Design the foot of a below-knee artificial leg, 150 a year, to fill a size 26 cm shoe at no more than 75 mm wide. Take the floor under the ankle's axis as datum: a steel adapter with a 30 mm square shoulder rests on the foot at 152 mm height, and its stem hangs 114 mm below that, tapering from 21 to 16 mm and over its last 6 mm to 14, with two side flats 13 mm apart and a 3 mm blend under the shoulder; it is bedded in epoxy 0.25 mm thick. An M10 × 20 bolt with a 16 mm head and 2.5 mm of washers, 20 mm across, enters the stem's end from below and needs 10 mm of thread. A step puts 1,230 N on heel or forefoot; the proof load is 3,098 N, upright at 135 mm ahead of the axis or leaning 15 degrees at 70 mm behind it, in wet shoes that supply the cushioning.

The proof load bends the ankle with 3,098 × 0.135 = 418 N m, so the foot is a braced frame and not a plain cantilever: crowned keel, arched sole, curved heel strut and a 10 mm central rib behind the strut.

I print it fully dense in PA12 powder, lying on its side, so that the layers run along keel, strut and post. No mould is needed at this volume.

The post is 30 mm square, to match the shoulder. Below it an elliptical pillar, 42 × 32 mm, carries the stem's pocket down between keel and sole. Over 114 mm the stem presses with about 15 MPa. The foot's highest stress is well above that: upright on the forefoot, the proof load takes it to 40 MPa at the stem's tip, against the material's 48, which leaves only a sixth in hand.

The bolt's head sits in a 21 mm well that ends 31 mm above the floor, under a ledge about 6 mm thick, which keeps it clear of the ground and gives 10.5 mm of thread. Post and keel meet in a 6 mm blend. Hollows under keel, arch and strut remove weight.

CAD program (build123d, mm):

```python
"""Foot."""

from itertools import accumulate, pairwise
from math import dist, hypot
from build123d import *

POST, POST_R, POST_TOP, POST_BLEND = 30, 3, 152, 6
POST_ROOT = (76, 100)  # where it starts inside the keel, front and rear
PLAN_LOW = [(-178, 0), (-176, 15), (-170, 27), (-157, 32), (-130, 33.5), (-90, 34), (-40, 34), (10, 34), (45, 34), (66, 33.5), (77, 27.5), (82, 14), (84, 0)]  # half outline at the floor: x, y
PLAN_HIGH = [(-170, 0), (-168, 12), (-162, 21), (-150, 25), (-127, 27), (-95, 28), (-60, 28), (-25, 26), (0, 23), (16, 19), (25.5, 14), (31, 7.5), (32.5, 0)]  # and at the top of the post
BLANK_HALF, BLANK_LOW = 36, -2
KEEL = [(-190, 10, 2), (-160, 16, 5), (-130, 23, 8), (-100, 34, 11), (-70, 50.5, 13), (-40, 72, 14.5), (-10, 97, 15.5), (20, 126, 14), (50, 160, 10)]  # x, height of the ridge, fall to the sides
RIDGE_ROUND, TOE_SLOPE = 0.1, 0.17  # share of the half width over which the ridge is rounded; rise of the toe's tip
TOE_SPRING = [(-185, 4), (-160, 1), (-135, 0)]  # this and the next five are side profiles: x, z
ARCH = [(-85, 0), (-52, 5.5), (-20, 12), (7, 7.5), (36, 0)]
KEEL_UNDER = [(-108, 11), (-74, 25), (-51, 39), (-30, 54), (0, 76.5)]
STRUT_FRONT = [(-1, 64), (0, 50), (5, 33), (19, 14)]
SOLE_TOP = [(-3, 21), (-20, 23.5), (-41, 20), (-63, 14), (-85, 11)]
HEEL_HOLLOW = [(90, 20), (72, 13), (55, 10.5), (38, 13), (22, 23), (13, 38), (10.5, 55), (11, 72), (15.5, 86), (26, 103), (42, 124), (56, 142)]
WINDOW_TOP_R, WINDOW_TIP_R = 6, 2
KEEL_EDGE, FOOT_EDGE = 3.5, 2.5
RIB, RIB_R, RIB_BLEND = 10, 4, 4
RIB_EDGE = [(74, 9), (32, 86), (28, 113)]  # its free rear edge, which curves up into the lip: x, z
RIB_ROOT = [(7, 88), (5, 48), (12, 27), (30, 9)]  # where it ends inside strut and sole
KEEL_SCOOP = [(-99, 12.5, 10, 1.5), (-86, 17, 25, 15), (-73, 24, 28, 17), (-60, 31, 29, 18), (-47, 40, 29, 18), (-34, 49, 28, 19), (-21, 57, 12, 2)]
ARCH_SCOOP = [(-100, -2, 12, 1), (-83, -2, 29, 7), (-66, 0, 30, 8), (-49, 4, 31, 9), (-32, 8, 30, 8), (-15, 10, 12, 1)]
STRUT_SCOOP = [(8, -1, 14, 4), (16, -1, 28, 17), (24, -1, 28, 15), (32, -1, 27, 10), (40, -1, 24, 6), (48, -2, 12, 1)]
STEM_TOP_D, STEM_TIP_D, STEM_END, STEM_FLATS, STEM_BLEND = 21, 16, 38, 13, 3
CROWN, CROWN_L = 1, 6  # its end tapers faster, so that its edge doesn't dig in
BEDDING = 0.25  # it is bedded in filled epoxy, which takes up the print's scatter, cushions its tip and leaves no play
PILLAR_X, PILLAR_L, PILLAR_W, PILLAR_BLEND = 3, 42, 32, 3
PILLAR_SIDE = [(-20, 18), (7, 12.5), (20, 9), (7, 40), (7, 80), (-20, 80)]  # it ends inside sole, strut and keel: x, z
BOLT_HOLE = 11
BOLT_WELL = 21
BOLT_SEAT = 31
LEDGE = 6
ON_BASE = (Align.CENTER, Align.CENTER, Align.MIN)


def curve(points, pace):
    """A spline that reaches each point at the given pace, so that sections match in a loft; one value more closes it."""
    return Edge.make_spline([Vector(p) for p in points], periodic=len(pace) > len(points), parameters=list(pace))


def mirrored(half):
    return [*half, *[(x, -y) for x, y in half[-2:0:-1]]]


def border(part, faces):
    """The edges that these faces share with the rest of the part."""
    others = [e for f in part.faces() if f not in faces for e in f.edges()]
    return [e for f in faces for e in f.edges() if e in others]


def face_near(part, *point):
    return part.faces().sort_by(lambda f: f.distance_to(point))[0]


def stem(play=0.0):
    """The adapter's stem, hanging from z = 0: a cone with two flats, blended into its shoulder; with play, the foot's pocket for it."""
    tip = STEM_END - POST_TOP
    with BuildPart() as flats:
        with BuildSketch(Plane.YZ) as side:
            Polygon(*[(way * y, z) for way in (1, -1) for y, z in ((POST, STEM_BLEND), (POST, 0), (STEM_FLATS / 2 + play, 0), (STEM_FLATS / 2 + play, 2 * tip))[::way]], align=None)
            fillet(side.vertices().filter_by_position(Axis.Y, 0, 0).filter_by_position(Axis.X, -POST / 2, POST / 2), STEM_BLEND)
        extrude(amount=POST, both=True)
    with BuildPart() as cone:
        with BuildSketch(Plane.XZ) as section:
            r, end = STEM_TIP_D / 2 + play, tip - bool(play) * (STEM_END - BOLT_SEAT - LEDGE)
            Polygon((0, STEM_BLEND), (POST, STEM_BLEND), (POST, 0), (STEM_TOP_D / 2 + play, 0), (r, tip + CROWN_L), (r - CROWN, end), (0, end), align=None)
            fillet(section.vertices().filter_by_position(Axis.Y, 0, 0).sort_by(Axis.X)[0], STEM_BLEND)
        revolve(axis=Axis.Z)
        add(flats.part, mode=Mode.INTERSECT)
        split(bisect_by=Plane.XY, keep=Keep.BOTTOM)
    return cone.part


def scoop(rows):
    """A smooth hollow along the foot, arched in section."""
    with BuildPart() as hollow:
        for x, z, half, rise in rows:
            with BuildSketch(Plane.YZ.offset(x)):
                with BuildLine():
                    add(arch := curve([(-half, z), (0, z + rise), (half, z)], range(3)))
                    Line(arch @ 1, arch @ 0)
                make_face()
        loft()
    return hollow.part


side = Plane.XZ.offset(BLANK_HALF)
pace = [0, *accumulate(dist(a, b) for a, b in pairwise([*mirrored(PLAN_LOW), PLAN_LOW[0]]))]
with BuildPart() as over_keel:
    for x, ridge, fall in KEEL:
        with BuildSketch(Plane.YZ.offset(x)):
            with BuildLine():
                across = (-1, -0.6, -0.3, -0.12, 0, 0.12, 0.3, 0.6, 1)
                add(roof := curve([(BLANK_HALF * f, ridge - fall * (hypot(f, RIDGE_ROUND) - RIDGE_ROUND) / (1 - RIDGE_ROUND)) for f in across], across))
                Polyline(roof @ 1, (BLANK_HALF, ridge + POST_TOP), (-BLANK_HALF, ridge + POST_TOP), roof @ 0)
            make_face()
    loft()
with BuildPart() as rib:
    with BuildSketch(Plane.XZ.offset(RIB / 2)):
        with BuildLine():
            straight = Line(*RIB_EDGE[:2])
            TangentArc(*RIB_EDGE[1:], tangent=straight % 1)
            Polyline(RIB_EDGE[-1], *RIB_ROOT, RIB_EDGE[0])
        make_face()
    extrude(amount=-RIB)
    fillet(rib.edges().filter_by(Plane.XZ).group_by(SortBy.LENGTH)[-1], RIB_R)
with BuildPart() as post:
    with BuildSketch(Plane.XZ.offset(POST / 2)):
        Polygon((-POST / 2, POST_ROOT[0]), (POST / 2, POST_ROOT[1]), (POST / 2, POST_TOP), (-POST / 2, POST_TOP), align=None)
    extrude(amount=-POST)
    fillet(post.edges().filter_by(Axis.Z), POST_R)
with BuildPart() as pillar:
    with BuildSketch(side):
        Polygon(*PILLAR_SIDE, align=None)
    extrude(amount=-2 * BLANK_HALF)
    with BuildSketch(Plane((PILLAR_X, 0, 0))):
        Ellipse(PILLAR_L / 2, PILLAR_W / 2)
    extrude(amount=POST_TOP, mode=Mode.INTERSECT)
with BuildPart() as foot:
    # Tapered blank, crowned keel
    for z, half in ((BLANK_LOW, PLAN_LOW), (POST_TOP, PLAN_HIGH)):
        with BuildSketch(Plane.XY.offset(z)):
            with BuildLine():
                add(curve(mirrored(half), pace))
            make_face()
    loft(ruled=True)
    add(over_keel.part, mode=Mode.SUBTRACT)
    # Tread, heel hollow and side window
    with BuildSketch(side):
        with BuildLine():
            Spline(*TOE_SPRING, tangents=[(1, -TOE_SLOPE), (1, 0)])
            Line(TOE_SPRING[-1], ARCH[0])
            Spline(*ARCH, tangents=[(1, 0), (1, 0)])
            Polyline(ARCH[-1], (HEEL_HOLLOW[0][0], 0), (HEEL_HOLLOW[0][0], -10), (TOE_SPRING[0][0], -10), TOE_SPRING[0])
        make_face()
        with BuildLine():
            Spline(*HEEL_HOLLOW)
            Polyline(HEEL_HOLLOW[-1], (HEEL_HOLLOW[0][0], HEEL_HOLLOW[-1][1]), HEEL_HOLLOW[0])
        make_face()
    extrude(amount=-2 * BLANK_HALF, mode=Mode.SUBTRACT)
    with BuildSketch(side) as window:
        with BuildLine():
            Spline(*KEEL_UNDER)
            Spline(KEEL_UNDER[-1], *STRUT_FRONT)
            Spline(STRUT_FRONT[-1], *SOLE_TOP, KEEL_UNDER[0])
        make_face()
        fillet(window.vertices().sort_by(Axis.Y)[-1], WINDOW_TOP_R)
        fillet(window.vertices().sort_by(Axis.Y)[:2], WINDOW_TIP_R)
    extrude(amount=-2 * BLANK_HALF, mode=Mode.SUBTRACT)
    keel_rim = border(foot, [face_near(foot, KEEL[4][0], 0, KEEL[4][1])])
    other_rims = [e for e in border(foot, [face_near(foot, PLAN_LOW[0][0], 0, 6)]) if e not in keel_rim]
    fillet(other_rims, FOOT_EDGE)
    fillet(border(foot, [face_near(foot, KEEL[4][0], 0, KEEL[4][1])]), KEEL_EDGE)
    # Heel rib
    add(rib.part)
    hollow = face_near(foot, HEEL_HOLLOW[3][0], 15, HEEL_HOLLOW[3][1])
    fillet(hollow.inner_wires()[0].edges(), RIB_BLEND)
    # Post and pillar, with the pocket for the adapter's stem and the foot bolt's well
    add(post.part)
    fillet(face_near(foot, KEEL[4][0], 0, KEEL[4][1]).inner_wires()[0].edges(), POST_BLEND)
    add(pillar.part)
    fillet(border(foot, [face_near(foot, PILLAR_X - PILLAR_L / 2, 0, STEM_END)]), PILLAR_BLEND)
    with Locations((0, 0, POST_TOP + BEDDING)):
        add(stem(BEDDING), mode=Mode.SUBTRACT)
    fillet(face_near(foot, 0, 0, BOLT_SEAT + LEDGE).edges(), CROWN)
    for d, length in ((BOLT_WELL, BOLT_SEAT), (BOLT_HOLE, STEM_END)):
        Cylinder(d / 2, length, align=ON_BASE, mode=Mode.SUBTRACT)
    add([scoop(rows) for rows in (KEEL_SCOOP, ARCH_SCOOP, STRUT_SCOOP)], mode=Mode.SUBTRACT)

result = foot.part
```
